This part leads the current of a battery pack from the last cell's pole to a bolted terminal. Positions are from the pole's axis.

- Current: 59 A continuous.
- Pole: aluminium, 16 mm across, flat on top, made for welding.
- Terminal: M8, 66.5 mm away, with a metal seat level with the pole's top. The bolt's washer is 18 mm across.
- An earthed M6 bolt stands 34 mm toward the terminal and 19.5 mm to one side. Its 10 mm head lies 9 mm lower and is tightened from above with the bar in place.
- On the other side, a thin voltage tap is joined on. It begins 9 mm from the axis.
- The bar is live once it is welded, so an insulating cover is bonded over it before the M6 bolt is tightened. Beside the neck, the cover reaches 2 mm past the bar's edge.
- Beside the terminal, on the bolt's side, an insulating wall stands 11.5 mm from the bar's axis.
- One pack has two of these bars, with bolt and tap on opposite hands. A single part should serve both.
- 80,000 a year, used in a sealed housing.

Pole and terminal are level, so a flat bar is enough. It is blanked from 2 mm aluminium 1350, which welds to the aluminium pole. The bolted end is nickel plated, because bare aluminium forms an oxide that resists the current. A 4 mm hole over the pole's centre guides the laser.

The head is 30 mm wide, which gives the voltage tap 15 − 9 = 6 mm to be welded on. The neck narrows to 22 mm. At 30 mm its edge would come within 19.5 − 15 = 4.5 mm of the earthed bolt's axis and cover part of the head, which has a radius of 5 mm. Now the bar's edge stays 3.5 mm clear of the head. The insulating cover takes 2 mm of this and keeps the key off the live bar, so 1.5 mm stays open beside the head for the key. The neck also passes the insulating wall at the terminal, with 11.5 − 11 = 0.5 mm to spare.

The neck carries 59 / (22 × 2) = 1.3 A/mm², and it is still wider than the 18 mm washer. The outline is symmetrical about its length, so the same bar fits both rows.

CAD program (OpenSCAD, mm):

```openscad
// Terminal bar. From the cell's pole, at the origin, to the M8 terminal; z = 0 is the pole's top.

$fn = 96;

CLEAR_M8 = 8.4;
CELL_T = 50;
CELLS = 8;
PAD_T = 1;
PACK_X = 23;
CELL_PITCH = CELL_T + PAD_T;
CELL_X = [for (k = [0 : CELLS - 1]) (k - (CELLS - 1) / 2) * CELL_PITCH];
BAR_W = 30;
BAR_T = 2;
BAR_END = 12;
SIGHT_D = 4;
NECK_W = 22;
POWER_X = -222;
CORNER_R = 3;
eps = 0.01;

// A terminal bar's outline about its pole; the neck runs toward -x.
function bar_corners(reach) =
    let (half = [
        [BAR_END, BAR_W / 2],
        [-BAR_END, BAR_W / 2],
        [-2 * BAR_END, NECK_W / 2],
        [-reach, NECK_W / 2]
    ])
    concat(half, [for (i = [len(half) - 1 : -1 : 0]) [half[i][0], -half[i][1]]]);

// Rounds the outer and the inner corners of a profile.
module rounded(r) {
    offset(r = r) offset(delta = -r)
        offset(r = -r) offset(delta = r)
            children();
}

reach = POWER_X - PACK_X - CELL_X[0];

difference() {
    linear_extrude(BAR_T)
        rounded(CORNER_R)
            polygon(bar_corners(BAR_END - reach));

    translate([0, 0, -eps])
        cylinder(d = SIGHT_D, h = BAR_T + 2 * eps);

    translate([reach, 0, -eps])
        cylinder(d = CLEAR_M8, h = BAR_T + 2 * eps);
}
```
